The last axis of a welding robot turns this part, and the torch bolts to it. Lengths run along the axis from the wrist centre.

The front face is at 200 mm and must be ISO 9409-1-40-4-M6: four M6 threads on a 40 mm circle, a 6 mm pin hole on the same circle and a 50 mm pilot. The torch's 20 mm stem passes through the middle and turns with the part.

It runs in two angular contact bearings: 35 mm bore at 146–153 and 50 mm bore at 175–182. A lip seal for a 50 mm shaft lies at 186–193. The drive is a 14-tooth pinion of module 1, profile shift +0.3, on a parallel axis 38 mm away, with teeth from 158.5 to 169.5. The ratio should be near 4.4. The housing's bore round the gear is 69 mm. A 4 mm notch in the housing's nose, on the side away from the pinion, marks the axis's zero.

Peak torque is 16 N m. The load is 6 kg, centred 80 mm ahead of the face. Grease inside, spatter outside, 400 a year.

Gear, both bearing seats, seal track and ISO face are cut on one piece, so no joint between them can add run-out. It is turned from heat-treated 42CrMo4, which is tough enough for the threads. The teeth and the seal track are hardened by induction, as spatter and dust would soon score a soft track. The track needs at least 55 HRC, about 1 mm deep, and gets it before the threads and the pin hole are drilled, as these leave only 2 mm under it. Both bearing seats and the track are ground in one holding, the track by plunging, so that no spiral marks carry grease out.

With 38 mm between centres at module 1 there are 76 teeth in all, so this gear has 62 and the ratio is 4.43. At 16 N m the teeth carry 16 / 0.031 = 516 N over a 10 mm face, about 120 MPa in bending.

A 25 mm bore clears the torch stem by 2.5 mm all round and leaves 4.5 mm inside the M6 threads. The threads are 12 mm deep.

Diameters step down from the 63.4 mm gear both ways, so the bearings go on from either end against shoulders of 38 and 54 mm. The front 17 mm is 49.99 mm across, slightly under the bearing seat, for the seal and the pilot. A notch in the rim marks zero.

CAD program (build123d, mm):

```python
"""Tool flange."""

import math
from collections import namedtuple
from build123d import *

Holes = namedtuple("Holes", "kind way level points d depth")  # tap, tap through, drill, dowel, pin, ream, seat, recess or mouth
Facing = namedtuple("Facing", "way level region height", defaults=(None, 4))  # no region: the whole side
Gear = namedtuple("Gear", "module teeth shift start end taper", defaults=(0,))  # taper: degrees a flank; positive if the teeth thicken toward the end
Turned = namedtuple("Turned", "start outside inside chamfer", defaults=((), 0.5))  # steps: (diameter, where it ends)


def sense(way):
    return 1 if way[0] == "+" else -1


def polar(radius, angle, about=(0, 0)):
    return (about[0] + radius * math.cos(math.radians(angle)), about[1] + radius * math.sin(math.radians(angle)))


def circle_of(count, radius, first=0, about=(0, 0)):
    return [polar(radius, first + 360 * k / count, about) for k in range(count)]


def heading(a, b):
    return math.degrees(math.atan2(b[1] - a[1], b[0] - a[0]))


def wraps(corners):
    """For each circle of an outline: the angle at which the outline meets it, and how far it runs round it."""
    normals = [heading(a, b) - math.degrees(math.acos((a[2] - b[2]) / math.dist(a[:2], b[:2]))) for a, b in zip(corners, corners[1:] + corners[:1])]
    return [(normals[k - 1], (n - normals[k - 1]) % 360 - 360 * (corners[k][2] < 0)) for k, n in enumerate(normals)]


def slot(way, level, a, b, width, depth):
    return Facing(way, level - sense(way) * depth, [(*a, width / 2), (*b, width / 2)], depth + 1)


def sync_notch(way, level, about, angle, inner, outer):
    """At an axis's zero the notches of its two links stand in line, and a gauge blade drops into both"""
    return slot(way, level, polar(inner, angle, about), polar(outer, angle, about), *SYNC_NOTCH)


FLANGE_DISTANCE = 200
CENTRE = (0, 0)
LEAD_IN = 0.5
PITCH = {3: 0.5, 4: 0.7, 5: 0.8, 6: 1, 8: 1.25, 10: 1.5, 12: 1.5, 16: 2, 20: 2.5, 24: 3}  # coarse threads, except M12, which is fine
SMALL_FIT = 0.01  # interference of thin-section bearings
BACKLASH = 0.04  # of the module, on each gear with straight teeth: room for a wheel that the quench leaves 0.1 out of round
SYNC_NOTCH = (4, 2.5)
FLANGE_WHEEL = Gear(1, 62, -0.3, 159, 169)
TOOL_FLANGE = Turned(141, [(35 + SMALL_FIT, 153), (38, 159), (63.4, 169), (54, 175), (50 + SMALL_FIT, 183), (49.99, FLANGE_DISTANCE)], [(25, FLANGE_DISTANCE)], 0.3)
TOOL_BOLTS, TOOL_DOWEL = circle_of(4, 20, 45), [(0, 20)]  # ISO 9409-1-40-4-M6
TOOL_FLANGE_HOLES = [Holes("tap", "+Z", FLANGE_DISTANCE, TOOL_BOLTS, 6, 12), Holes("dowel", "+Z", FLANGE_DISTANCE, TOOL_DOWEL, 6, 8)]
TOOL_FLANGE_FACES = [sync_notch("+Z", FLANGE_DISTANCE, CENTRE, 180, 24, 27)]
WAYS = {sign + axis: Vector(*(int(axis == a) for a in "XYZ")) * (1 if sign == "+" else -1) for sign in "+-" for axis in "XYZ"}
CUT = Mode.SUBTRACT


def spot(axis, level, at=CENTRE):
    u, v = at[:2]
    return Vector({"X": (level, u, v), "Y": (u, level, v), "Z": (u, v, level)}[axis[-1]])


def on(way, level, at=CENTRE, turn=0):
    """A place whose z points the given way."""
    return Plane(spot(way, level, at), x_dir=spot(way, 0, polar(1, turn)), z_dir=WAYS[way]).location


def outline(corners):
    with BuildSketch(mode=Mode.PRIVATE) as sketch:
        if len(corners) == 1:
            with Locations(corners[0][:2]):
                Circle(corners[0][2])
        else:
            arcs = [[polar(c[2], start + sweep * f, c) for f in (0, 0.5, 1)] for c, (start, sweep) in zip(corners, wraps(corners))]
            with BuildLine():
                for before, arc, corner in zip(arcs[-1:] + arcs, arcs, corners):
                    Line(before[2], arc[0])
                    if corner[2]:
                        ThreePointArc(*arc)
            make_face()
    return sketch.face()


def prism(axis, corners, start, end, draft=0, edge=0, mode=Mode.ADD):
    """An outline extruded along an axis, with draft, and with its far edge rounded."""
    way = "+-"[end < start] + axis
    floor = on(way, start)
    mirrored = way in ("-X", "+Y", "-Z")
    with BuildPart(mode=Mode.PRIVATE) as part:
        extrude(outline([(u, -v, r) for u, v, r in corners[::-1]] if mirrored else corners), abs(end - start), dir=(0, 0, 1), taper=draft)
        if edge:
            fillet(part.faces().sort_by(Axis.Z)[-1].edges(), edge)
    add(floor * part.part, mode=mode)


def round_body(axis, profile, at=CENTRE, mode=Mode.ADD):
    """A closed profile of (radius, level) revolved about an axis."""
    with BuildPart(mode=Mode.PRIVATE) as part:
        with BuildSketch(Plane.XZ):
            with BuildLine():
                Polyline(*profile, close=True)
            make_face()
        revolve(axis=Axis.Z)
    add(on("+" + axis, 0, at) * part.part, mode=mode)


def hole_profile(holes):
    """Half a hole's section, as (radius, depth), down to its drill point."""
    r, depth, point = holes.d / 2, holes.depth, math.tan(math.radians(20))
    if holes.kind == "tap":
        core, floor = r - PITCH[holes.d] / 2, depth + 2 * PITCH[holes.d]
        return [(0, 0), (r, 0), (r, depth), (core, depth), (core, floor), (0, floor + core * point)]
    if holes.kind == "dowel":
        return [(0, 0), (r, 0), (r, depth - 0.2), (r - 0.1, depth), (r - 0.1, depth + 1), (0, depth + 1 + (r - 0.1) * point)]
    if holes.kind == "pin":
        return [(0, 0), (r, 0), (r, depth), (0, depth + r * point)]
    if holes.kind == "mouth":
        return [(0, 0), (r + depth, 0), (r - 1, depth + 1), (0, depth + 1)]
    if holes.kind == "seat":
        return [(0, 0), (r + LEAD_IN, 0), (r, LEAD_IN), (r, depth), (0, depth)]
    return [(0, 0), (r, 0), (r, depth), (0, depth)]


def machine(faces=(), holes=()):
    """Faces, bores and holes of the piece that is being built."""
    for face in faces:
        if face.region:
            prism(face.way[1], face.region, face.level, face.level + sense(face.way) * face.height, mode=CUT)
        else:
            split(bisect_by=Plane(on(face.way, face.level)), keep=Keep.BOTTOM)
    for row in holes:
        with BuildPart(mode=Mode.PRIVATE) as tool:
            round_body("Z", [(r, -depth) for r, depth in hole_profile(row)])
        add([on(row.way, row.level, at, 17) * tool.part for at in row.points], mode=CUT)


def turned_profile(shape):
    """The outer and the inner line of a turned piece, as (radius, z), with its outside corners broken."""
    lines = []
    for steps, out in ((shape.outside, 1), (shape.inside, -1)):
        line, z = [], shape.start
        for k, (d, end) in enumerate(steps):
            drops = [out * (d - steps[j][0]) / 2 if 0 <= j < len(steps) else shape.chamfer for j in (k - 1, k + 1)]
            a, b = (max(0, min(shape.chamfer, drop)) for drop in drops)
            line += [(d / 2 - out * a, z), (d / 2, z + a), (d / 2, end - b), (d / 2 - out * b, end)]
            z = end
        lines.append([p for p, q in zip(line, [(-1, 0)] + line) if math.dist(p, q) > 1e-6])
    return lines[0], lines[1] or [(0, shape.start), (0, shape.outside[-1][1])]


def turn(shape):
    outer, inner = turned_profile(shape)
    round_body("Z", outer + inner[::-1])


def thinning(gear, level):
    """How much thinner than nominal a tooth is on the pitch circle, at that place along the gear."""
    return (gear.start + gear.end - 2 * level) * math.tan(math.radians(gear.taper)) if gear.taper else BACKLASH * gear.module


def flank(gear, count, level=0):
    """(radius, half angle of the tooth) along a 20 degree involute, up to just past the tip."""
    m, z, pressure = gear.module, gear.teeth, math.radians(20)
    base, root, tip = m * z / 2 * math.cos(pressure), m * (z / 2 + gear.shift - 1.25), m * (z / 2 + gear.shift + 1.05)
    half = (math.pi / 2 + 2 * gear.shift * math.tan(pressure) - thinning(gear, level) / m) / z + math.tan(pressure) - pressure
    low = max(base, root)
    radii = [low + (tip - low) * k / (count - 1) for k in range(count)]
    return root, [(r, math.degrees(half - math.tan(math.acos(base / r)) + math.acos(base / r))) for r in radii]


def tooth_gap(gear, level):
    root, side = flank(gear, 5 if gear.teeth < 30 else 3, level)
    step = 360 / gear.teeth
    left, right = [polar(r, a) for r, a in side], [polar(r, step - a) for r, a in side]
    feet = [polar(root, side[0][1]), polar(root, step - side[0][1])] if side[0][0] > root else []
    with BuildSketch(mode=Mode.PRIVATE) as gap:
        with BuildLine():
            for line in (left, right):
                for k in range(0, len(line) - 1, 2):
                    ThreePointArc(*line[k : k + 3])
            Polyline(left[0], *feet, right[0])
            Polyline(left[-1], polar(side[-1][0] + gear.module / 2, step / 2), right[-1])
        make_face()
    return Pos(0, 0, level) * gap.face()


def teeth(gear):
    """Cuts the gaps of a spur gear; a tooth stands on +X."""
    with BuildPart(mode=Mode.PRIVATE) as gap:
        if gear.taper:
            loft([tooth_gap(gear, gear.start), tooth_gap(gear, gear.end)], ruled=True)
        else:
            extrude(tooth_gap(gear, gear.start), gear.end - gear.start, dir=(0, 0, 1))
    add([Rot(0, 0, 360 * k / gear.teeth) * gap.part for k in range(gear.teeth)], mode=CUT)


def key_outline(key):
    width, _, length, _, middle, _ = key
    return [(0, middle + side * (length - width) / 2, width / 2) for side in (-1, 1)]


def key_seat(key):
    return Facing("+X", key[5] / 2 - key[3], key_outline(key), key[3] + 1)


shape = TOOL_FLANGE
key = None
holes = TOOL_FLANGE_HOLES
gear = FLANGE_WHEEL
faces = TOOL_FLANGE_FACES

with BuildPart() as piece:
    turn(shape)
    machine([key_seat(key)] if key else faces, holes)
    if gear:
        teeth(gear)

result = piece.part
```
